Design the bracket that joins a drone's landing leg to its arm tube. Datum: the inner bolt row, on the flat underside of two tube clamps; x runs outward.

- Four M4 screws come down through the clamps at x = 0 and 20, 22 mm to either side. Their ends reach 5 mm below the underside.
- The tube has a 5.1 mm hole underneath at x = 10, for a pin that stops the leg turning round the tube.
- The leg is a flat tube, 27.2 x 6.2 mm inside, with its broad side facing outward. It leans out 20 degrees. Its centre line crosses a level 3 mm under the clamps at x = 53, and its top end lies 35 mm down that line.
- The leg has 4.5 mm cross holes 14 and 38 mm from its top.
- A hard landing pushes the foot up with 245 N at x = 261. Nothing may bend for good.
- 600 a year, used outdoors.

One bent plate can serve as both the flange under the clamps and the tongue in the leg. It is laser cut from 6 mm 7075-T6, bent through 70 degrees, drilled, tapped and anodised. Six millimetres fills the leg's 6.2 mm inside.

The worst section is the root of the 30 mm strip, 3 mm before the bend: 245 N x 238 mm / 180 mm³ = 324 MPa. 6061 would yield there, while 7075 holds at about 500. Because this strong temper cracks in tight bends, the inside radius is 36, six times the thickness. Tables ask for about eight times at this gauge, so trial bends must be checked for cracks. A plain step from 56 to 30 wide would also leave two sharp inner corners right at the start of the bend, where the stress peaks and a crack would begin. So each corner has a relief notch 5 wide and 3 deep into the base, with a round end and its inner side in line with the 30 mm strip. It stays 2.4 mm clear of the nearest thread.

The base is 56 wide and tapped M4, so no nuts are needed below. A 5 mm hole between the bolts holds the dowel. The plate narrows from 30 to 26.5 over 8 mm before it enters the leg, without a sharp step at the mouth. The tongue runs 48 into the leg and has two bolt holes.

CAD program (build123d, mm):

```python
"""Fold leg bracket.

The origin is the knee, where the leg's centre line meets the base's middle plane,
carried on past the start of the bend; the plate itself passes inside it. It lies
53 mm outward of the inner bolt row and 3 mm under the clamps.
"""

import math
from build123d import *

M4_CLEAR = 4.5
SIDE_Z = 553
CLAMP_H = 22.5
CLAMP_BOLT = 22
PLATE_T = 2.5
DECK_Z = SIDE_Z + CLAMP_H
DECK_TOP = DECK_Z + PLATE_T
SPINE_Z = DECK_TOP + CLAMP_H
DOWEL_D = 5
FOLD_LEG = (20, 425, 372, SPINE_Z)
LEG_W = 30
LEG_CLAMP_PITCH, LEG_BOLTS = 20, (14, 38)
BRACKET_T, BRACKET_R, BRACKET_W, BRACKET_EDGE, BRACKET_NECK = 6, 36, 56, 7, 8
TONGUE_W, TONGUE_L = 26.5, 48
RELIEF_W, RELIEF_DEPTH = 5, 3  # notches in the base, one on each side of the bend's start
TOE_T = 4
UP = (Align.CENTER, Align.CENTER, Align.MIN)


def sin(angle):
    return math.sin(math.radians(angle))


def cos(angle):
    return math.cos(math.radians(angle))


def tan(angle):
    return math.tan(math.radians(angle))


def level(points, z):
    return [(x, y, z) for x, y in points]


def section(points, plane=Plane.XZ):
    with BuildSketch(plane) as sketch:
        Polygon(*points, align=None)
    return sketch.sketch


def hole(d, length, *places):
    with Locations(*places):
        Cylinder(d / 2, length, align=UP, mode=Mode.SUBTRACT)


def leg_dowel(leg):
    return leg[2] + LEG_CLAMP_PITCH / 2


def leg_sizes(leg):
    """Run of the bracket's bend from the knee, start of the leg tube below the knee, and the tube's length."""
    splay, knee, clamp, height = leg
    run = (BRACKET_R + BRACKET_T / 2) * tan((90 - splay) / 2)
    return run, run + BRACKET_NECK, (height - CLAMP_H - BRACKET_T / 2 - TOE_T) / cos(splay) - run - BRACKET_NECK


def bracket_holes(leg):
    splay, knee, clamp, height = leg
    return [(clamp - knee + k * LEG_CLAMP_PITCH, s * CLAMP_BOLT) for k in (0, 1) for s in (1, -1)]


def bracket_base(leg):
    """Outline of the flat that lies under the clamps, up to the bend."""
    start, end = leg[2] - leg[1] - BRACKET_EDGE, -leg_sizes(leg)[0]
    wide = min(start + LEG_CLAMP_PITCH + 2 * BRACKET_EDGE, end)
    side = [(start, BRACKET_W / 2 - 2), (start + 2, BRACKET_W / 2), (wide - 2, BRACKET_W / 2), (wide, BRACKET_W / 2 - 2), (end, LEG_W / 2)]
    return [(x, -y) for x, y in side] + side[::-1]


TONGUE = [(0, -LEG_W / 2), (BRACKET_NECK, -TONGUE_W / 2), (BRACKET_NECK + TONGUE_L - 2, -TONGUE_W / 2), (BRACKET_NECK + TONGUE_L, 2 - TONGUE_W / 2)]
TONGUE += [(x, -y) for x, y in TONGUE[::-1]]
leg = FOLD_LEG

splay, run = leg[0], leg_sizes(leg)[0]
slope = Plane((run * sin(splay), 0, -run * cos(splay)), x_dir=(sin(splay), 0, -cos(splay)), z_dir=(cos(splay), 0, sin(splay)))
with BuildPart() as part:
    extrude(section(bracket_base(leg), Plane.XY), BRACKET_T / 2, both=True)
    with BuildSketch():  # round-ended, so that no sharp corner starts a crack; cut before the strip is added
        with Locations(*[(-run, s * (LEG_W + RELIEF_W) / 2) for s in (1, -1)]):
            SlotOverall(2 * RELIEF_DEPTH, RELIEF_W)
    extrude(amount=BRACKET_T, both=True, mode=Mode.SUBTRACT)
    with BuildSketch(Plane.YZ.offset(-run)):
        Rectangle(LEG_W, BRACKET_T)
    revolve(axis=Axis((-run, 0, -BRACKET_R - BRACKET_T / 2), (0, 1, 0)), revolution_arc=90 - splay)
    extrude(section(TONGUE, slope), BRACKET_T / 2, both=True)
    hole(4, BRACKET_T, *level(bracket_holes(leg), -BRACKET_T / 2))
    hole(DOWEL_D, BRACKET_T, (leg_dowel(leg) - leg[1], 0, -BRACKET_T / 2))
    hole(M4_CLEAR, BRACKET_T, *[slope.location * Pos(BRACKET_NECK + x, 0, -BRACKET_T / 2) for x in LEG_BOLTS])

result = part.part
```
